Inside the thin plastic transom of an unmanned boat, something must spread the pull of the outboard's bolts. Positions are sideways from the centreline, and up from a datum 64 mm below the hull's rim.

- The transom's flat is 890 mm wide at the rim and 820 mm at −315. The part is bedded against it in 3 mm of adhesive.
- Drive: four M10 bolts at (±92, −25) and (±92, −185). A strike on the drive pulls 1.1 kN on each lower bolt. A backing block, 300 mm wide from 30 to −240, is glued to the part's front there.
- Pedestal: two M8 tee nuts at (±197, −95), barrel 10 mm across and 13.5 mm long.
- Bilge pump: two 4.8 mm tapping screws at (±22, −379).
- Two stringers, 12 mm thick, butt against its front at ±200, from its lower edge up to −320.
- Bilge water may stand against it. Twenty a year.

Spreading load over a soft shell wants area and stiffness at little weight, so I rout the core from 18 mm marine plywood and seal it. The thickness takes the tee nuts' 13.5 mm barrels with 4.5 mm to spare.

It is 860 mm wide at the top and narrows to 800 mm, which keeps it on the transom's flat and off the rounded corners. The lower edge tapers to 180 mm at −395, following the V of the bottom, and still reaches far enough down to hold the pump's screws.

The bolts and the stringers all lie within 206 mm of the centreline. Outboard of them the sheet only spreads load into the skin, so an opening of 125 × 270 mm on each side saves weight and leaves a frame round it. Holes are 11 mm for the M10 bolts, 10 mm for the tee nuts and 3.5 mm as pilots for the pump.

The model, in build123d:

```python
"""Transom core."""

from build123d import *

KEEL = 300
THICK_PLY = 18
PUMP_Z = (316, 321)
PUMP_SCREWS = ((-22, 105), (22, 105))
APRON_BOLT = (197, -95)
PIN_Z = KEEL + 500
DRIVE_BOLTS = [(92, -25), (92, -185)]  # y, dz
UP = (Align.CENTER, Align.CENTER, Align.MIN)
DOWN = (Align.CENTER, Align.CENTER, Align.MAX)


def outline(*corners, plane=Plane.XY):
    """A polygon; a third number rounds that corner."""
    with BuildSketch(plane) as sketch:
        Polygon(*[c[:2] for c in corners], align=None)
        for u, v, radius in (c for c in corners if len(c) > 2):
            fillet(sketch.vertices().sort_by_distance((u, v, 0))[0], radius)
    return sketch.sketch


def slab(length, width, radius, z=0, middle=(0, 0)):
    with BuildSketch(Plane.XY.offset(z)) as sketch:
        with Locations(middle):
            RectangleRounded(length, width, radius)
    return sketch.sketch


def post(d, height, *places, mode=Mode.ADD):
    """A cylinder at each place, up from it, or down if the height is negative."""
    with Locations(*places or [(0, 0, 0)]):
        Cylinder(d / 2, abs(height), align=UP if height > 0 else DOWN, mode=mode)


def pocket(d, height, *places):
    post(d, height, *places, mode=Mode.SUBTRACT)


def pump_pilots(z, thick):
    pocket(3.5, thick, *[(y, z + up) for y, up in PUMP_SCREWS])


def drive_bolt_spots():
    return [(side * y, dz) for y, dz in DRIVE_BOLTS for side in (-1, 1)]


def core_outline():
    with BuildSketch() as sketch:
        add(outline((-430, 55, 20), (-400, -315, 30), (-90, -395, 30), (90, -395, 30), (400, -315, 30), (430, 55, 20)))
        for side in (-1, 1):
            add(slab(125, 270, 30, middle=(side * 305, -125)), mode=Mode.SUBTRACT)  # outboard of the stringers
        with Locations(*drive_bolt_spots()):
            Circle(5.5, mode=Mode.SUBTRACT)
        with Locations(*[(side * APRON_BOLT[0], APRON_BOLT[1]) for side in (-1, 1)]):
            Circle(5, mode=Mode.SUBTRACT)
    return sketch.sketch


with BuildPart() as core:
    extrude(core_outline(), THICK_PLY)
    pump_pilots(PUMP_Z[0] - PIN_Z, THICK_PLY)

result = core.part
```
